At the foot of a hydraulic arm for deep-sea work, this part turns on an upright pin and carries the arm on a level one, each over 120°. With the upright pin at x = 0, y = 0 and the level pin along y at x = 120, z = 0 (mm), both pins are 25 mm and run in flanged bushes of 28 mm outside with 1.5 mm flanges, between plates 70 mm apart. Two cylinders push with 41 kN through eyes 26 mm wide on 20 mm pins, which are 66 mm long with 1 mm chamfers and have a groove for a set screw, 6.2 mm wide and 2 mm deep, 23 mm from the middle: one level at x = 157.5, z = -65, the other upright at x = -37.5, y = 65. Two are needed a year, for sea water, and neither cylinder pin may work loose.

Two joints at right angles and two cranks meet in one milled block of 6061, hard anodised. A welded yoke would lose strength beside the welds and pull the bores out of line.

Each hub is 66.6 mm wide. With two 1.5 mm flanges that makes 69.6 mm, which leaves 0.4 mm of play between the plates.

The cranks put the cylinder pins 75 mm from their joints. Slots 27 mm wide give each eye 1 mm of play and leave two cheeks of 19.8 mm. In the cheek with the set screw, groove and chamfer leave 12.3 mm of the pin to bear, and half the push presses there with 20,500 / (12.3 x 20) = 83 MPa. At its best lever a cylinder gives about 3,000 N m, and the solid 66.6 mm square between the hubs sees 61 MPa. Through the upright bore, where 38.6 mm of the width is left, it is 105 MPa. When the other cylinder pushes at its best lever too, its bending adds up to 66 MPa there, which makes 171 MPa at most, against a yield of about 276 MPa.

Each half is cut from the side that its bores face, with both seats in one set-up, so joint and crank stay parallel. An M6 set screw locks each cylinder pin: it stands in the pin's groove, and goes in with threadlocker.

CAD program (build123d, mm):

```python
"""Yoke."""

import math
from build123d import *

LEAD_IN = 0.5
SHOULDER_X = 120
SWING = 120
LINK_W = 66.6
PIN_LOCK = 23
BUSH = (28, 21.5, 35, 1.5)  # flanged bush 25 x 28 x 21.5: housing, length, flange, wall
CRANK = 75
CRANK_LUG = 22
SLOT_FLOOR = 20
BLOCK_W = 66
ARM_CYLINDER = dict(tube=60, bore=50, rod=25, closed=265, stroke=140, pin=20, eye=17, wide=26, neck=28, block=130)
EYE_PLAY = 1
CRANK_PIN = (CRANK * math.cos(math.radians(SWING / 2)), CRANK * math.sin(math.radians(SWING / 2)))
DOWN = (Align.CENTER, Align.CENTER, Align.MAX)
ALONG = (Align.MIN, Align.CENTER, Align.CENTER)
X, Y, Z = Vector(1, 0, 0), Vector(0, 1, 0), Vector(0, 0, 1)


def belt(*circles):
    """A sketch drawn anticlockwise round circles (x, y, radius); radius 0 is a corner, a negative one a hollow."""
    runs = []
    for (x0, y0, r0), (x1, y1, r1) in zip(circles, circles[1:] + circles[:1]):
        way = math.atan2(y1 - y0, x1 - x0) + math.asin((r0 - r1) / math.hypot(x1 - x0, y1 - y0))
        out = Vector(math.sin(way), -math.cos(way))
        runs.append((Vector(x0, y0) + out * r0, Vector(x1, y1) + out * r1))
    with BuildSketch() as sketch:
        with BuildLine():
            for (a, b), (c, _) in zip(runs, runs[1:] + runs[:1]):
                Line(a, b)
                if (c - b).length > 1e-6:
                    TangentArc(b, c, tangent=b - a)
        make_face()
    return sketch.sketch


def across(sketch, width, mode=Mode.ADD):
    """Extrudes a sketch of (x, z) to both sides of y = 0."""
    extrude(Plane.XZ * sketch, amount=width / 2, both=True, mode=mode)


def face_at(origin, normal, x=None):
    return Plane(origin, x or (Y if abs(Vector(normal).X) > 0.99 else X), normal)


def drill(spots, d, on=Plane.XY, depth=None):
    """Holes square to a plane: right through, or flat-bottomed and depth deep."""
    with Locations(*[on * Pos(*s) for s in spots]):
        Cylinder(d / 2, depth or 4000, align=DOWN if depth else Align.CENTER, mode=Mode.SUBTRACT)


def lead_in(spots, d, on):
    with Locations(*[on * Pos(*s) for s in spots]):
        Cone(d / 2, d / 2 + LEAD_IN, LEAD_IN, align=DOWN, mode=Mode.SUBTRACT)


def seats(spots, d, width):
    """Fitted holes along y through a link of that width, with a lead-in at both ends."""
    drill(spots, d, Plane.XZ)
    lead_in(spots, d, Plane.XZ.offset(width / 2))
    lead_in([(x, -z) for x, z in spots], d, face_at((0, width / 2, 0), Y))


def lock_hole(pin, turn, along=PIN_LOCK):
    """The tapped hole for the set screw of a pin that lies along the y of its place; turn is from z."""
    drill([(0, 0)], 6, pin * Pos(Y=along) * Rot(Y=turn) * Pos(Z=BLOCK_W), BLOCK_W)


hub, middle, slot = LINK_W / 2, SHOULDER_X / 2, ARM_CYLINDER["wide"] + EYE_PLAY
front, rear = (SHOULDER_X + CRANK_PIN[0], -CRANK_PIN[1]), (-CRANK_PIN[0], CRANK_PIN[1])
with BuildPart() as yoke:
    across(belt((middle, -hub, 0), (middle + 15, -hub - 35, -35), (*front, CRANK_LUG), (SHOULDER_X, 0, hub), (middle, hub, 0)), LINK_W)
    extrude(belt((middle, hub, 0), (middle - 15, hub + 35, -35), (*rear, CRANK_LUG), (0, 0, hub), (middle, -hub, 0)), amount=hub, both=True)
    with Locations((SHOULDER_X + SLOT_FLOOR, 0, 0)):
        Box(CRANK, slot, 4 * CRANK, align=ALONG, mode=Mode.SUBTRACT)
    with Locations((-SLOT_FLOOR - CRANK, 0, 0)):
        Box(CRANK, 4 * CRANK, slot, align=ALONG, mode=Mode.SUBTRACT)
    seats([(SHOULDER_X, 0)], BUSH[0], LINK_W)
    seats([front], ARM_CYLINDER["pin"], LINK_W)
    for (x, y), d in (((0, 0), BUSH[0]), (rear, ARM_CYLINDER["pin"])):
        drill([(x, y)], d)
        lead_in([(x, y)], d, Plane.XY.offset(hub))
        lead_in([(x, -y)], d, face_at((0, 0, -hub), -Z))
    lock_hole(Pos(front[0], 0, front[1]), 90)
    lock_hole(Pos(*rear) * Rot(X=90), 180)

result = yoke.part
```
